Each wheel hub of a patrol robot is clamped on its axle by an M16 lock nut, 24 mm across flats, tightened to 25 kN, and this part passes that force on. The axle's 20 mm seat runs 0.5 mm past the face to be clamped, which on the front wheels is a ball bearing's inner ring, 27 mm across, with the seal and the outer ring starting just outside it. It sits outdoors behind a wheel cover, sees reversing loads on every metre of road, and 600 are needed a year.

A plain washer would land on the protruding end of the 20 mm seat and leave the bearing loose. This one has a recess 20.3 mm wide and 1.5 mm deep. It clears the seat's end by 1 mm.

The outside is 27 mm, the full width of the inner ring; anything larger could rub on the seal. The ring's bore has a corner rounded by at least 0.6 mm, so it touches the washer only from 21.2 mm out to the chamfer at 26.4 mm. There remain about 194 mm², so the ring sees 25,000 / 194 = 129 MPa, which is little for hardened bearing steel. The bore of 16.5 mm clears the thread; the recess, 0.3 mm wider than the seat, keeps the washer central within 0.15 mm.

Over the recess 3.5 mm of steel is left, out of 5 mm in all. The nut's 24 mm face overlaps the clamped ring, so much of the force passes straight through.

It is turned from C45 bar, then hardened and tempered so that the nut doesn't dig in, and blackened. A thick coating could settle under load and let the clamping force drop.

The part in FreeCAD (millimetres):

```python
"""Hub washer. Hardened. It spreads the nut's 25 kN over the whole face of the inner ring or hub; its recess centres it on the seat's end and clears that by 1."""

import math
import FreeCAD as App
import Part
from FreeCAD import Vector


def broken(profile):
    """The corners of a half section (r, z), with a chamfer where a third number gives one."""
    corners = []
    for before, (r, z, *size), after in zip(profile[-1:] + profile, profile, profile[1:] + profile[:1]):
        for other in (before, after) if size else ():
            share = size[0] / math.dist((r, z), other[:2])
            corners.append((r + (other[0] - r) * share, z + (other[1] - z) * share))
        corners += [] if size else [(r, z)]
    return corners


def turn(profile):
    points = [Vector(r, 0, z) for r, z in broken(profile)]
    face = Part.Face(Part.makePolygon(points + points[:1]))
    return face.revolve(Vector(0, 0, 0), Vector(0, 0, 1), 360)


HUB_WASHER_D, HUB_WASHER_T, HUB_WASHER_BORE, HUB_WASHER_RECESS = 27, 5, 16.5, (20.3, 1.5)
HUB_WASHER = [
    (HUB_WASHER_RECESS[0] / 2, 0),
    (HUB_WASHER_D / 2, 0, 0.3),
    (HUB_WASHER_D / 2, HUB_WASHER_T, 0.5),
    (HUB_WASHER_BORE / 2, HUB_WASHER_T),
    (HUB_WASHER_BORE / 2, HUB_WASHER_RECESS[1]),
    (HUB_WASHER_RECESS[0] / 2, HUB_WASHER_RECESS[1]),
]

result = turn(HUB_WASHER)
Part.show(result)
```
